One axle carries both driven wheels of a small robot and the gear that turns them. 200,000 are needed a year.

Datum: midway between the wheels.

- Wheels: plastic, 20 mm across, with 1.98 mm bores that reach from 6.25 to 13.15 mm on each side. Each is pressed on from its own end and must stop by itself at 6.25 mm.
- Gear: plastic, bore 2.48 mm, on one side only, from 1.2 to 4.7 mm. A 90° countersink in its outer face, 4 mm across, widens the bore from 3.94 mm on. It is pressed on first and must stop at 1.2 mm.
- Bearings: plastic halves, 2.7 mm in bore, 4.8 to 6 mm to each side.
- A drive shaft ends 2.5 mm above the axis at the middle.
- Worst load: 12 N on one wheel, centred 8.65 mm out, with 97 mN m of torque.
- Dust and damp from the floor.

Every piece has to stop in its place without a gauge, so the axle is stepped. It is 26.3 mm long: 2 mm thick under the wheels, 2.5 mm between them, with a collar 3.3 mm across and 1 mm wide. The gear slips over the thin end, presses onto the 2.5 mm part and stops on the collar at 1.2 mm. Each wheel stops on the shoulder at 6.25 mm, 0.25 mm outside its bearing, which leaves the axle free to turn.

The thin ends are the weak place. With all 12 N on one wheel, the torque means that the floor also pushes the tyre along with 97/10 = 9.7 N. Together that is 15.4 N, 2.4 mm outside the shoulder, and bending is 37 N mm/0.785 mm³ = 47 MPa. The torque adds 97/1.57 = 62 MPa of shear. Where the wheel's knurl starts, 1.15 mm inside the load, only 1.84 mm is left between the grooves: bending is 18/0.612 = 29 MPa there, and shear 97/1.22 = 79 MPa. Soft heading steel takes all this.

Turning would need bar of 3.3 mm for the collar, and cut away over 60% of its section at the ends. Cold heading draws both ends down in one blow and upsets the collar in the next, fast and without chips. Straight knurls, rolled on afterwards, carry the torque under the gear and wheels, and nickel plating keeps off rust.

Smooth seats would be only 0.02 mm over the bores, a grip that plastic loses as it creeps. So the gear gets 25 ridges, 2.6 mm over the crests, from 1.6 to 3.8 mm, and each wheel 20 ridges, 2.1 mm over the crests, from 7.5 to 12 mm. They bite 0.06 mm deep. In the gear the torque puts 97/1.27 = 76 N on flanks of 25 × 0.06 × 2.2 = 3.3 mm², which is 23 MPa; in a wheel it puts 97/1.02 = 95 N on 20 × 0.06 × 4.5 = 5.4 mm², which is 18 MPa. Even ABS yields only at about 40 MPa. The gear still slips over the thin end, and the axle stays smooth in its bearings.

CAD program (CadQuery, mm):

```python
"""Axle. It stands along z with one end at z = 0, so the middle between the wheels is at z = 13.15; the gear's side is up."""

import cadquery as cq

SHAFT = 2
SEAT = 2.5
AXLE_L = 26.3
CHEEK_X = 4.8, 6  # the walls that carry the axle
HUB_PLAY = 0.25
WHEEL_SEAT_X, AXLE_COLLAR = CHEEK_X[1] + HUB_PLAY, (3.3, 1)  # the collar's diameter and width
CROWN_NOSE = 1.2
KNURLS = (2.1, -12, -7.5, 20), (2.6, 1.6, 3.8, 25), (2.1, 7.5, 12, 20)  # diameter over the crests, both ends from the middle, number of grooves
KNURL_DEPTH = 0.13  # of the 90 degree grooves, from the crests


def turned(points):
    """A body of revolution about z through (radius, height) points."""
    return cq.Workplane("XZ").polyline(points).close().revolve(360, (0, 0, 0), (0, 1, 0))


def stepped_outline(*steps, edge=0.2):
    """The half section of a shaft from (diameter, height of its upper end), with both ends chamfered."""
    ends = [0, *[z for _, z in steps]]
    first, *side, last = [(d / 2, z) for k, (d, _) in enumerate(steps) for z in ends[k:k + 2]]
    return [(0, 0), (first[0] - edge, 0), (first[0], edge), *side, (last[0], last[1] - edge), (last[0] - edge, last[1]), (0, last[1])]


AXLE_STEPS = [(d, x + AXLE_L / 2) for d, x in ((SHAFT, -WHEEL_SEAT_X), (SEAT, CROWN_NOSE - AXLE_COLLAR[1]), (AXLE_COLLAR[0], CROWN_NOSE), (SEAT, WHEEL_SEAT_X), (SHAFT, AXLE_L / 2))]


def make_axle():
    axle = turned(stepped_outline(*AXLE_STEPS))
    for crest, x0, x1, grooves in KNURLS:  # they bite into the gear and the wheels
        r, z0, z1, mouth = crest / 2, x0 + AXLE_L / 2, x1 + AXLE_L / 2, KNURL_DEPTH + 0.02
        groove = cq.Wire.makePolygon([cq.Vector(0, 0, 0), cq.Vector(mouth, -mouth, 0), cq.Vector(mouth, mouth, 0)], close=True)
        cutters = (
            cq.Workplane("XY", origin=(0, 0, z0))
            .polarArray(r - KNURL_DEPTH, 0, 360, grooves)
            .eachpoint(lambda loc: groove.moved(loc), useLocalCoordinates=True)
            .extrude(z1 - z0)
        )
        axle = axle.union(turned([(0, z0), (r, z0), (r, z1), (0, z1)])).cut(cutters)
    return axle


result = make_axle()
```
